A 25 kg pool robot, with about 40 kg of water inside, drives into walls at 0.25 m/s many times a night. This part takes the knock at one end of the robot and covers both body corners. Sizes in mm from the robot's middle at floor level: x across, y toward this end, z up.

- Roof: two upright bosses for 4.2 tapping screws at x = ±102, y = 245, tops at z = 218.8.
- Side panels: end at y = 200, about 348 from the centre, between z = 159 and 244. The ends are well rounded: at z = 168 and 234 they are still 341 from the centre. A tongue on each takes a screw of the same size, whose head bears at x = ±317.5, y = 211, z = 241; it is driven down and toward the middle, 26° from vertical.
- Brush roller: at rest its bristles reach y = 282 below this part. The wall should meet this part first.
- At the rear a 15 mm cable leaves over the middle with its axis at z = 222.
- Chlorinated water and sun; must not mark tiles.
- Made at 5,000 a year.

One knock carries ½ x 65 x 0.25² = 2 J, small but endlessly repeated. Polypropylene takes repeated bending, shrugs off chlorine and is soft against tile. Plain polypropylene turns brittle in the sun, so it must be a UV-stabilised grade.

The bar is a channel, 30 mm high and 30 deep with 3 mm walls, open to the rear. Nine thin ribs, 60 mm apart, keep its flanges from folding. They are 24.7 mm high: at 27 their front corners would poke 0.9 mm out through the bar's sloping front edges, where they could scratch tile. Its front stands at y = 283, just ahead of the bristles. Its top is at z = 212, which clears the cable.

The corner caps are moulded in one piece with the bar, so a glancing blow finds no joint to catch. They reach 349 mm from the centre and cover the side panels' ends all round. Those ends are still 341 out at z = 168 and 234, so the caps' corners beside them stand at x = 347, z = 170 and x = 347, z = 232, which takes the caps out to 344 at these two heights. With corners at x = 342, z = 172 and x = 343, z = 230 the panels would stand 2 to 3 mm further out than the caps there, an edge that can catch. Two hollow lugs rise from the bar over the roof's bosses.

All four screws go in from above, across the mould's draw, so their holes are drilled. Faces behind the bar lean 3.5°, which lets the mould close on them without slides.

The part in CadQuery (millimetres):

```python
"""Bumper. A channel bar with a corner cap at each end.

Here x is across, y is up from the floor, and z runs outward from the side panels' ends, 200 from the robot's middle.
"""

import math
import cadquery as cq

WALL, FINE = 3, 0.6
SHUT_OFF = 3.5  # the lean of an edge along which the mould's halves slide onto each other
CLEAR = 4.6
SHELL_Y = 200
BAR_Z0, BAR_Z1, BAR_BACK, BAR_FRONT, LUG_X, LUG_Y, LUG_Z = 182, 212, 53, 83, 102, 245, 222
CAP_ROWS = [(0.5, [(294, 157), (326, 157), (347, 170), (349, 200), (347, 232), (328, 246), (294, 246)]),  # covers the side panel's rounded end
            (56, [(296, 176), (317, 176), (326, 184), (329, 197), (326, 210), (317, 219), (296, 219)]),
            (BAR_FRONT, [(297, 184), (307, 184), (311, 188), (312, 197), (311, 204), (307, 208), (297, 208)])]
CAP_SLOPE = math.atan2(246 - 219, 56 - 0.5)
CAP_SCREW_X, CAP_SCREW_IN = 317.5, 11


def tan(degrees):
    return math.tan(math.radians(degrees))


def oblong(w, h, z, at=(0, 0)):
    return [cq.Vector(at[0] + sx * w / 2, at[1] + sy * h / 2, z) for sx, sy in ((-1, -1), (1, -1), (1, 1), (-1, 1))]


def inset_polygon(corners, inset):
    """The (x, y) corners of a counterclockwise polygon, with its sides moved inward."""
    points = [cq.Vector(x, y, 0) for x, y in corners]
    tips = []
    for k, point in enumerate(points):
        a = (point - points[k - 1]).normalized()
        b = (points[(k + 1) % len(points)] - point).normalized()
        tip = point + cq.Vector(0, 0, 1).cross(a + b) * (inset / (1 + a.dot(b)))
        tips.append((tip.x, tip.y))
    return tips


def ruled(sections):
    """A straight loft through level polygons, whose sides are true planes wherever they can be."""
    def side(p, q, r, s):
        if (q - p).normalized().cross((r - s).normalized()).Length < 1e-9:
            return cq.Face.makeFromWires(cq.Wire.makePolygon([p, q, r, s], close=True))
        return cq.Face.makeRuledSurface(cq.Edge.makeLine(p, q), cq.Edge.makeLine(s, r))

    faces = [cq.Face.makeFromWires(cq.Wire.makePolygon(section, close=True)) for section in (sections[0], sections[-1])]
    for low, high in zip(sections, sections[1:]):
        for k in range(len(low)):
            faces.append(side(low[k - 1], low[k], high[k], high[k - 1]))
    return cq.Solid.makeSolid(cq.Shell.makeShell(faces))


def stack(w, h, levels, at=(0, 0)):
    """A ruled body through the oblong at each (z, inset)."""
    return ruled([oblong(w - 2 * inset, h - 2 * inset, z, at) for z, inset in levels])


CAP_SCREW_Z = CAP_ROWS[0][1][-1][1] - (CAP_SCREW_IN - CAP_ROWS[0][0]) * math.tan(CAP_SLOPE)
MIDDLE = (BAR_Z0 + BAR_Z1) / 2


def behind_bar():
    return stack(600, BAR_Z1 - BAR_Z0 + 0.4, [(BAR_BACK, 0), (-2, -(BAR_BACK + 2) * tan(SHUT_OFF))], at=(0, MIDDLE))


LUG_BACK = 38.5


def lug_room(x):
    """The hollow of a lug, and the way to it from the bumper's back."""
    top = LUG_Z - WALL
    rows = [(-2, 16.8, top + 0.4), (LUG_BACK, 16, top), (51.5, 15.7, top - 0.2), (63, 15.4, BAR_Z1 - WALL - 1)]
    return ruled([oblong(w, high - 200, z, at=(x, (high + 200) / 2)) for z, w, high in rows])


def lug(x):
    rows = [(LUG_BACK, 22, LUG_Z + 0.05), (52.5, 21.6, LUG_Z - 0.15), (65, 21.2, BAR_Z1 - 0.6)]
    return ruled([oblong(w, high - BAR_Z1 + 2, z, at=(x, (high + BAR_Z1 - 2) / 2)) for z, w, high in rows])


def cap(side, inset):
    sections = []
    for z, corners in CAP_ROWS:
        level = z - inset if z == BAR_FRONT else z
        outline = inset_polygon(corners, inset / math.cos(CAP_SLOPE))
        sections.append([cq.Vector(side * x, y, level) for x, y in outline])
    return ruled(sections)


BUMPER_HOLES = [((s * LUG_X, LUG_Z, LUG_Y - SHELL_Y), (0, -1, 0), CLEAR, 4) for s in (-1, 1)]
BUMPER_HOLES += [((s * CAP_SCREW_X, CAP_SCREW_Z, CAP_SCREW_IN), (0, -math.cos(CAP_SLOPE), -math.sin(CAP_SLOPE)), CLEAR, 4) for s in (-1, 1)]

bar_w, bar_h = 612, BAR_Z1 - BAR_Z0
bumper = cq.Workplane(obj=stack(bar_w, bar_h, [(BAR_BACK, 0), (BAR_FRONT - 5, 0.4), (BAR_FRONT, 4)], at=(0, MIDDLE)))
for s in (-1, 1):
    bumper = bumper.union(cap(s, 0))
for s in (-1, 1):
    bumper = bumper.cut(cap(s, WALL))

hollow = [(BAR_BACK - 1, WALL), (BAR_FRONT - 6, WALL + 0.4), (BAR_FRONT - WALL, WALL + 2.6)]
bumper = bumper.cut(stack(bar_w, bar_h, hollow, at=(0, MIDDLE))).cut(behind_bar())

rib_z0, rib_z1 = BAR_FRONT - 2, BAR_BACK + 2
for x in range(-240, 241, 60):  # they end inside the bar's sloping front edges
    bumper = bumper.union(stack(2, 24.7, [(rib_z0, 0), (rib_z1, (rib_z0 - rib_z1) * tan(FINE))], at=(x, MIDDLE)))

for s in (-1, 1):
    bumper = bumper.union(lug(s * LUG_X))
for s in (-1, 1):
    bumper = bumper.cut(lug_room(s * LUG_X))

for at, way, d, depth in BUMPER_HOLES:
    drill = cq.Workplane(cq.Plane(at, (1, 0, 0), way)).workplane(offset=-3).circle(d / 2).extrude(depth + 3)
    bumper = bumper.cut(drill)

result = bumper
```
